Eight of these per switch, 240,000 a year: each takes a field wire at the front of a plastic contact block and brings its current, 2 A, to a fixed contact inside.

Depths are behind the face on which the wire is clamped. The wire, up to 1.5 mm², is held by an M3 x 6 screw with a square clamp 6 mm wide, tightened to 0.6 Nm. The screw's axis lies 4.6 mm from the fixed contact's mounting plane. There a silver-nickel button, 3 mm across, has its centre at depth 10.3 and faces the screw's side.

The chamber's floor is at depth 13.4, and is 3 mm thick with a slot of 3.6 x 1.3. The slot's near edge lies in the contact's mounting plane. From the terminal's centreline there is 3.5 mm of room to each side. The moving contact presses with about 1 N. Warm, dry air.

One bent strip can be both clamp and contact, so no joint lies between wire and button. Brass C260 bends, conducts and takes a thread; at this volume it is stamped and bent in a progressive die.

The strip is 6.5 mm wide and 1.2 thick. The pad, 8.9 mm long, lies under the clamp. The leg runs back 13.4 mm to the floor and carries the button on its inner face. The inside of the bend has a radius of one thickness, so the brass does not crack.

A thread in 1.2 mm would hold only two turns of M3. The die therefore draws a collar behind the pad, which gives 2.4 mm of thread, nearly five turns. Below the leg a tongue 3.5 mm wide passes through the slot. Its end is staked to 4.5 mm wide behind the floor, which fixes the terminal without a screw.

The part in build123d (millimetres):

```python
"""Terminal. The pad's face is z = 0, about its tapped collar; the leg's tongue is drawn staked behind the block, or plain, as it is before staking, if `tongue` gives its length"""

from build123d import *

STROKE = 3
BLOCK_BACK = -1.3
CHAMBER_FLOOR = -4.3
PAD_Y = -17.7
WINDOW_H = 14
TIP_H = 0.6
WIPE = 1
TERMINAL_W = 6.5
TERMINAL_T = 1.2
PAD_END = 1
PAD_SCREW = 4.1
COLLAR_H = 1.2
TONGUE_W, TONGUE_L, TONGUE_HEAD = 3.5, BLOCK_BACK - CHAMBER_FLOOR, 0.5
LEG_AT = STROKE / 2 + WINDOW_H / 2 + 2 * TIP_H - WIPE  # the leg's inner face; like PAD_END and PAD_SCREW, it is measured from midway between this terminal and the one that faces it
UP = (Align.CENTER, Align.CENTER, Align.MIN)
CUT = Mode.SUBTRACT
LEG_L, PAD_BELOW, PAD_ABOVE = CHAMBER_FLOOR - PAD_Y, PAD_SCREW - PAD_END, LEG_AT + TERMINAL_T - PAD_SCREW
tongue = None

with BuildPart() as terminal:
    with BuildSketch(Plane.YZ):
        for inset, mode in ((0, Mode.ADD), (TERMINAL_T, CUT)):
            with Locations((PAD_ABOVE - inset, inset)):
                RectangleRounded(2 * LEG_L, 2 * LEG_L, 2 * TERMINAL_T - inset, align=(Align.MAX, Align.MIN), mode=mode)
        with Locations((-PAD_BELOW, 0)):
            Rectangle(PAD_BELOW + PAD_ABOVE, LEG_L, align=Align.MIN, mode=Mode.INTERSECT)
    extrude(amount=TERMINAL_W / 2, both=True)
    with Locations((0, PAD_ABOVE - TERMINAL_T / 2, LEG_L)):
        Box(TONGUE_W, TERMINAL_T, tongue or TONGUE_L, align=UP)
        if not tongue:
            with Locations((0, 0, TONGUE_L)):
                Box(TONGUE_W + 2 * TONGUE_HEAD, TERMINAL_T, TONGUE_HEAD, align=UP)
    Cylinder(1.5 + TERMINAL_T / 2, TERMINAL_T + COLLAR_H, align=UP)
    Cylinder(1.5, TERMINAL_T + COLLAR_H, align=UP, mode=CUT)

result = terminal.part
```
